A boarding step hits rocks now and then, so it has to come off its vehicle with a spanner. This plate joins the step's two legs to the chassis rail.

Datum: the middle of the bolt row on the rail's outer face.
- Rail: flat face, from 40 mm below the row to 90 mm above.
- Bolts: three M8 with 13 mm hexagon heads, at the middle and 183 mm to each side.
- Legs: 32 mm aluminium tubes with a 22 mm bore, level with the row, 216 mm to each side, welded on.
- A 70 mm long hook, centred 200 mm rearward, is welded to the top edge.
- Load: 1,000 N downward, 328 mm out from the plate's face.
- The tubes must drain and vent. Wet use; 400 a year.

A flat strap of 6061, 10 mm thick, welds to the legs and can be laser-cut complete.

The load tries to roll the plate about its lower edge, so that edge should lie as low as the rail allows. The rail ends 40 mm below the bolts and the plate 38 mm below, which makes it 76 mm wide. The three bolts then share 1,000 × 338 / 38 = 8.9 kN, which M8 stainless bolts carry easily.

It is 474 mm long, which leaves 5 mm outside each leg for the weld and gives the hook 64 mm of seat. The outer bolts are 33 mm from the leg axes, close to the load but with room for a socket. Over that distance the plate itself bends and twists, which needs a proof load.

Bolt holes are 9.5 mm. A 12 mm hole behind each leg opens its bore, so the tube can vent and drain while it is welded and coated. Once bolted on, the rail covers these holes, and a hole under the tread drains the tube.

The part in FreeCAD (millimetres):

```python
"""Step plate."""

import FreeCAD as App
import Part
from FreeCAD import Vector

SIDE_PLATE_W = 76
SIDE_PLATE_T = 10
STEP_BOLTS = (-183, 0, 183)
STEP_HALF = 216
first = -STEP_HALF - 21
last = STEP_HALF + 21
holes = STEP_BOLTS
vents = [-STEP_HALF, STEP_HALF]
hole_d = 9.5
wide = SIDE_PLATE_W
thick = SIDE_PLATE_T

plate = Part.makeBox(wide, last - first, thick, Vector(-wide / 2, first, 0))
corners = [e for e in plate.Edges if e.BoundBox.ZLength > thick / 2]
plate = plate.makeFillet(8, corners)

for y in (*holes, *vents):
    radius = hole_d / 2 if y in holes else 6
    plate = plate.cut(Part.makeCylinder(radius, thick + 2, Vector(0, y, -1)))

result = plate
Part.show(result)
```
